Fixed to a fan's side, this piece carries the plug and hand screw of a hot-swap module. Datum: x = 0 on the fan's side; y = 0 on its axis, positive toward the header; z = 0 at the module's outlet end.
- Fan flanges: inner faces z = 9.5 and 57.5; 4.3 mm holes at x = -4.25, y = ±35.75. Rivets leave 1.3 mm behind each.
- Plug: centre x = 11.7, z = 20.6; flange seats at y = 18.5; body 7 x 14 mm, 1 mm float each way. Lugs 13 x 2 mm, 12 mm apart, 2 mm behind the flange, slide 4 mm home; pawl 12 mm below centre.
- Screw: axis x = 11.3, z = 46; 6.4 mm ferrule, 0.4 mm float, grips 1.9 mm from y = -29; 12.4 mm knob, finger-turned.
- Eight leads emerge at y = 10.7, z = 33.5.
- 28 N pull on the knob.
- V-0; 100,000 a year.

One moulding in PC-ABS V0 replaces a handful of brackets. It is drawn across its 2 mm wall, and slides form the holes that lie the other way.

The knob's pull lands on a shelf, so two webs back it, 17.7 mm apart. Beside the 7.2 mm ferrule hole the shelf is 11.8 mm wide and 1.6 mm thick after draft: 28 x 17.7 / 4 = 124 N mm gives 25 MPa, about half the material's yield. The wall is cut away for 23 mm beside the knob to let fingers in.

The plug's panel has a 9 mm wide cut-out, the body plus 1 mm each side. Notches of 13.6 x 2.4 mm, set 4 mm below the lugs' final place, let them through before the plug slides up. A window of 28 x 24 mm passes the leads.

Four ears slip in behind the flanges with 0.1 mm of play. They are 1.2 mm thick at the rivets, to suit the grip, and stiffened by edge ribs up to 3.2 mm high.

The part in FreeCAD (millimetres):

```python
"""Bracket."""

import math
import FreeCAD as App
import Part
from FreeCAD import Vector

FAN, HOLE_PITCH, HOLE = 80, 71.5, 4.3
DRAFT = 0.6
GUARD_T = 2
RAIL_H = 3.5
STAGE, FLANGE = 28, 4
OUTLET_Z = RAIL_H + GUARD_T
JOINT_Z = OUTLET_Z + STAGE
INLET_Z = JOINT_Z + STAGE
TOP_Z = INLET_Z + GUARD_T
WALL, WEB, REACH = 2, 1.8, 21
SHELF_Y, SHELF_CUT = -29, 10
NOTCH_Z = (31, 54)
GUSSET_Z, GUSSET_Y = 55, -3
BAFFLE_Z, BAFFLE_Y = 35.5, 11.5
PANEL_Y, HOOD_Y, HOOD_Z, STAY_Y = 18.5, 31, 4.5, 23
WINDOW_Y, WINDOW_Z = (-11, 17), 11.5
EAR_W, EAR_T, EAR_RIB, EAR_RIB_H = FAN - HOLE_PITCH, 1.2, 1.1, 3.2
EAR_PLAY, EAR_LEAD = 0.1, 0.3  # the ears slip in between the flanges
EAR_Z = (OUTLET_Z + FLANGE + EAR_PLAY, INLET_Z - FLANGE - EAR_PLAY)
PLUG_X = 11.7
PLUG_Z = 20.6
PLUG_BODY = (7, 14)
PLUG_FLOAT = 1
LUG_SPAN = 13
LUG_W = 2
LUG_PITCH = 12
PLUG_SLIDE = 4
PAWL_Z = -12
SCREW_X, SCREW_Z = 11.3, 46
FERRULE_SHANK = 6.4
FERRULE_FLOAT = 0.4
SHELF_HOLE = FERRULE_SHANK + 2 * FERRULE_FLOAT
SLOPE = math.tan(math.radians(DRAFT))


def prism(points, direction):
    return Part.Face(Part.makePolygon(points + points[:1])).extrude(direction)


def drafted_block(x0, x1, y0, y1, z0, z1):
    """Has its full section at x0 and narrows toward x1."""
    inset = (x1 - x0) * SLOPE
    wedge = Part.makeWedge(
        z0, x0, y0, y0 + inset, z0 + inset,
        z1, x1, y1, y1 - inset, z1 - inset,
    )
    # the wedge narrows along its y; turn y to x, z to y and x to z
    return wedge.rotated(Vector(0, 0, 0), Vector(1, 1, 1), -120)


def rounded_opening(width, z0, z1):
    box = Part.makeBox(width, WEB, z1 - z0, Vector(-width / 2, 0, z0))
    edges = [e for e in box.Edges if abs(e.tangentAt(e.FirstParameter).y) > 0.9]
    return box.makeFillet(0.3, edges)


def make_cutout():
    """The plug floats in it both ways, between its body and its pawl; the notches let the lugs in."""
    top, bottom = PLUG_BODY[1] / 2 + PLUG_FLOAT, PAWL_Z - PLUG_FLOAT
    body = rounded_opening(PLUG_BODY[0] + 2 * PLUG_FLOAT, bottom, top)
    lugs = []
    for z in (-PLUG_SLIDE - LUG_PITCH / 2, -PLUG_SLIDE + LUG_PITCH / 2):
        h = (LUG_W + 0.4) / 2
        lugs.append(rounded_opening(LUG_SPAN + 0.6, z - h, z + h))
    return body.multiFuse(lugs).removeSplitter()


def make_ear():
    """Lies on z = 0, with a sloping rib along each edge; all of it is drafted toward its tip."""
    r, lean = EAR_W / 2, EAR_W / 2 * SLOPE
    profile = [(0, -lean), (0, EAR_RIB_H), (-r, EAR_RIB_H - 0.6), (-EAR_W, EAR_T), (-EAR_W, EAR_LEAD), (-1.5 * r, lean / 2)]
    ear = prism([Vector(x, -r, z) for x, z in profile], Vector(0, 2 * r, 0))
    # the channel between the ribs, from the tip to the wall
    channel_y = EAR_W / 2 - EAR_RIB
    channel = drafted_block(-EAR_W, 0, -channel_y, channel_y, EAR_T - lean, EAR_T + EAR_RIB_H + 3 * lean)
    a, b = Vector(0, -r, -EAR_RIB_H), Vector(0, r, -EAR_RIB_H)
    c, d = Vector(-r, r - lean, -EAR_RIB_H), Vector(-r, lean - r, -EAR_RIB_H)
    tip = Vector(lean - EAR_W, 0, -EAR_RIB_H)
    wire = Part.Wire([
        Part.LineSegment(a, b).toShape(),
        Part.LineSegment(b, c).toShape(),
        Part.Arc(c, tip, d).toShape(),
        Part.LineSegment(d, a).toShape(),
    ])
    outline = Part.Face(wire).extrude(Vector(0, 0, 2 * EAR_RIB_H))
    hole = Part.makeCylinder(HOLE / 2, 2 * EAR_RIB_H, Vector(-r, 0, -EAR_RIB_H))
    return ear.cut(channel).common(outline.cut(hole))


half, low = FAN / 2, RAIL_H
back = SHELF_Y + WEB


def patch(y0, y1, z0, z1):
    return Part.makeBox(WALL, y1 - y0, z1 - z0, Vector(0, y0, z0))


def web(y0, y1, z0, z1):
    """Stands on the wall, drafted toward its free edge."""
    return drafted_block(WALL, REACH, y0, y1, z0, z1)


# wall, with room for a finger at the knob and a window for the leads
bracket = (
    patch(-half, half, low, TOP_Z)
    .cut(patch(-half, SHELF_Y, *NOTCH_Z))
    .cut(patch(*WINDOW_Y, WINDOW_Z, BAFFLE_Z))
)

# shelf, lip, gusset and baffle; the plug's panel, hood and stay
shelf = (
    web(SHELF_Y, back, low, TOP_Z)
    .fuse(web(-half, back, TOP_Z - WEB, TOP_Z))
    .fuse(web(SHELF_Y, GUSSET_Y, GUSSET_Z, GUSSET_Z + WEB))
    .fuse(web(SHELF_Y, BAFFLE_Y, BAFFLE_Z, BAFFLE_Z + WEB))
)
panel = (
    web(PANEL_Y, PANEL_Y + WEB, HOOD_Z, BAFFLE_Z + WEB)
    .fuse(web(PANEL_Y, HOOD_Y, HOOD_Z, HOOD_Z + WEB))
    .fuse(web(PANEL_Y, HOOD_Y, BAFFLE_Z, BAFFLE_Z + WEB))
)
bracket = bracket.fuse(shelf).fuse(panel).removeSplitter()

shelf_corner = prism(
    [Vector(WALL, SHELF_Y, low), Vector(REACH, SHELF_Y, low), Vector(REACH, SHELF_Y, low + SHELF_CUT)],
    Vector(0, WEB, 0),
)
gusset_corner = prism(
    [Vector(WALL, GUSSET_Y, GUSSET_Z), Vector(REACH, back, GUSSET_Z), Vector(REACH, GUSSET_Y, GUSSET_Z)],
    Vector(0, 0, WEB),
)
stay_corner = prism(
    [Vector(WALL, HOOD_Y, BAFFLE_Z), Vector(REACH, STAY_Y, BAFFLE_Z), Vector(REACH, HOOD_Y, BAFFLE_Z)],
    Vector(0, 0, WEB),
)
screw_hole = Part.makeCylinder(SHELF_HOLE / 2, WEB, Vector(SCREW_X, SHELF_Y, SCREW_Z), Vector(0, 1, 0))
bracket = (
    bracket.cut(shelf_corner)
    .cut(gusset_corner)
    .cut(stay_corner)
    .cut(screw_hole)
    .cut(make_cutout().translated(Vector(PLUG_X, PANEL_Y, PLUG_Z)))
)

# ears behind the flanges
ear = make_ear()
upper_ear = ear.rotated(Vector(0, 0, 0), Vector(1, 0, 0), 180)
for y in (-HOLE_PITCH / 2, HOLE_PITCH / 2):
    bracket = bracket.fuse(ear.translated(Vector(0, y, EAR_Z[0])))
    bracket = bracket.fuse(upper_ear.translated(Vector(0, y, EAR_Z[1])))

result = bracket.removeSplitter()
Part.show(result)
```
